We need 20,000 guides a year for the nickel-plated copper stem of a vacuum switch in oil or air, fitted after the bottle is brazed. Depths are from the guide's outer face. The stem slides on a 23.9 mm journal with two opposite keyways, 4 mm wide and 21 across their floors; its shoulder lies at 46 mm and must be stopped after 5 mm. The guide stands in a 50.1 mm well with its floor at 14.7 mm; a neck with a 27.7 mm bore leads on to 18.5 mm, into a bellows with a 29.5 mm bore. A steel retainer, 50 mm outside and 48.4 inside, presses on the face round a 36 mm hole. Its rim, at 12.6 mm, has four notches at 90 degrees, 6 wide and 4.5 high, and is laser-tacked midway between them. Twist reaches 20 N m. Opening at 0.5 m/s drives oil out of the bellows, from 459 mm² of net area.

Glass-filled nylon slides on the stem's nickel without grease and moulds in one piece; on bare, soft copper its glass would score the journal. Draft would make the bore conical, so it is moulded small and broached to 24 mm, keys included.

The sleeve is 41 mm long, which puts its end 5 mm from the shoulder. A cone in that end finds the journal. Two keys, 3.94 mm wide, run in the keyways; four lugs, 5.9 wide, pass the twist to the notches.

Six ribs stand on the well's floor, so the retainer clamps the guide between floor and face. The body is a rounded square, 39.5 mm across: its corners carry the lugs, and its flat sides stay about 5 mm back from the retainer's outside, where the laser tacks are.

Oil leaves through about 49 mm² between sleeve and neck, then through six 3 mm ports on a 32 mm circle, at 459 x 0.5/42.4 = 5.4 m/s. Plate and skirt are 2 mm thick, ribs 1.6.

CAD program (CadQuery, mm):

```python
"""Guide. Lies on its face, which the retainer holds. The ribs stand in the cap's well, and the sleeve reaches into the bellows.
The skirt's corners carry the lugs; its sides stand 5 back from the retainer's tacks."""

from math import atan2, hypot, pi, radians, remainder, sin, tan
import cadquery as cq

PLAY = 0.1  # journal in guide, lugs in retainer, retainer in well
KEY_PLAY = 0.06  # with the lugs' play, the stem can turn 0.3 degrees each way; the bellows bears 0.5
ENVELOPE_L = 50
RING_T = 0.8
CAP_H = 12.5
CAP_R = 2.4
WELL_DEPTH = 9
RETAINER_D = 50
RETAINER_PROUD = 6.5
CAP_T = 0.8
RIM_CLEAR = 0.5  # under the retainer's rim, so that it always bears on the guide
NOTCH_W, NOTCH_H, NOTCH_R = 6, 4.5, 0.5  # four in that rim, for the guide's lugs
STUD_L = 36
COLLAR_PROUD = 3
STEM_FLATS = 21
EDGE = 0.4
KEY_W = 4
GUIDE_BORE = 24
PORTS, PORT_D, PORT_CIRCLE = 6, 3, 32  # they vent the bellows
GUIDE_W, GUIDE_R, GUIDE_L, GUIDE_T, ROOT_R = 39.5, 12, 41, 2, 0.5
RIBS, RIB_T, SKIRT_T, LUG_L = 6, 1.6, 2, 3
SLEEVE_D, LEAD_IN = 26, 8  # the sleeve's end; oil or air leaves the bellows between the sleeve and the cap's neck
DRAFT, SLEEVE_DRAFT = 1, 0.6
FIXED_CAP_Z = STUD_L + COLLAR_PROUD
ENVELOPE_Z = FIXED_CAP_Z + CAP_H + RING_T
MOVING_CAP_Z = ENVELOPE_Z + ENVELOPE_L + RING_T
WELL_Z = MOVING_CAP_Z + CAP_H - WELL_DEPTH
RETAINER_Z = MOVING_CAP_Z + CAP_H + RETAINER_PROUD
GUIDE_Z = RETAINER_Z - CAP_T
RETAINER_H = RETAINER_PROUD + WELL_DEPTH - (CAP_R - CAP_T) - RIM_CLEAR
SKIRT_H = RETAINER_H - CAP_T
LUG_H = NOTCH_H - NOTCH_R
RIB_H = GUIDE_Z - WELL_Z


def plate(inset=0):
    """The guide's outline, with its corners on the axes."""
    width = GUIDE_W - 2 * inset
    return cq.Sketch().rect(width, width, angle=45).vertices().fillet(GUIDE_R - inset)


def keyed_bore():
    """The guide's bore, broached straight from end to end. Its two keys pass over the stem's flats into the keyways."""
    keys = (
        cq.Workplane("XY")
        .rarray(1, STEM_FLATS + PLAY + KEY_W, 1, 2)
        .rect(KEY_W - KEY_PLAY, KEY_W)
        .extrude(GUIDE_L)
    )
    return cq.Workplane("XY").circle(GUIDE_BORE / 2).extrude(GUIDE_L).cut(keys)


def lead_in():
    """The cone in the sleeve's end that finds the journal, and bevels the keys."""
    cone = cq.Solid.makeCone(
        STEM_FLATS / 2, GUIDE_BORE / 2 + EDGE, LEAD_IN, pnt=cq.Vector(0, 0, GUIDE_L - LEAD_IN)
    )
    return cq.Workplane(obj=cone)


def is_root(edge):
    """The edges of the pockets' floors, and the upright ones where the ribs meet the sleeve and the skirt."""
    c = edge.Center()
    from_rib = hypot(c.x, c.y) * sin(remainder(atan2(c.y, c.x), 2 * pi / RIBS))
    on_floor = abs(c.z - GUIDE_T) < 1e-3
    return on_floor or (GUIDE_T + 1 < c.z < SKIRT_H - 1 and abs(from_rib) < RIB_T)


skirt = cq.Workplane("XY").placeSketch(plate()).extrude(SKIRT_H, taper=-DRAFT)
hollow = (
    cq.Workplane("XY", origin=(0, 0, GUIDE_T))
    .placeSketch(plate(SKIRT_T))
    .extrude(SKIRT_H, taper=-DRAFT)
)
sleeve = cq.Workplane(
    obj=cq.Solid.makeCone(SLEEVE_D / 2 + GUIDE_L * tan(radians(SLEEVE_DRAFT)), SLEEVE_D / 2, GUIDE_L)
)

# ribs
ribs = (
    cq.Workplane("XY")
    .polarArray(GUIDE_BORE / 2 + GUIDE_W / 4, 0, 360, RIBS)
    .rect(GUIDE_W / 2, RIB_T)
    .extrude(RIB_H, taper=DRAFT)
    .intersect(cq.Workplane("XY").placeSketch(plate(ROOT_R)).extrude(RIB_H, taper=DRAFT))
)

# lugs, narrower towards the guide's face
lugs = (
    cq.Workplane("XY")
    .polarArray((RETAINER_D - LUG_L) / 2, 0, 360, 4)
    .rect(LUG_L, NOTCH_W - PLAY)
    .extrude(LUG_H, taper=DRAFT)
    .intersect(
        cq.Workplane(
            obj=cq.Solid.makeCone(
                RETAINER_D / 2 - PLAY, RETAINER_D / 2 - PLAY - LUG_H * tan(radians(DRAFT)), LUG_H
            )
        )
    )
    .rotate((0, 0, 0), (1, 0, 0), 180)
    .translate((0, 0, SKIRT_H))
)

ports = (
    cq.Workplane("XY")
    .polarArray(PORT_CIRCLE / 2, 90, 360, PORTS)
    .circle(PORT_D / 2)
    .extrude(GUIDE_L)
)

result = (
    skirt.cut(hollow)
    .union(sleeve)
    .union(ribs)
    .edges()
    .filter(is_root)
    .fillet(ROOT_R)
    .union(lugs)
    .cut(keyed_bore())
    .cut(lead_in())
    .cut(ports)
)
```
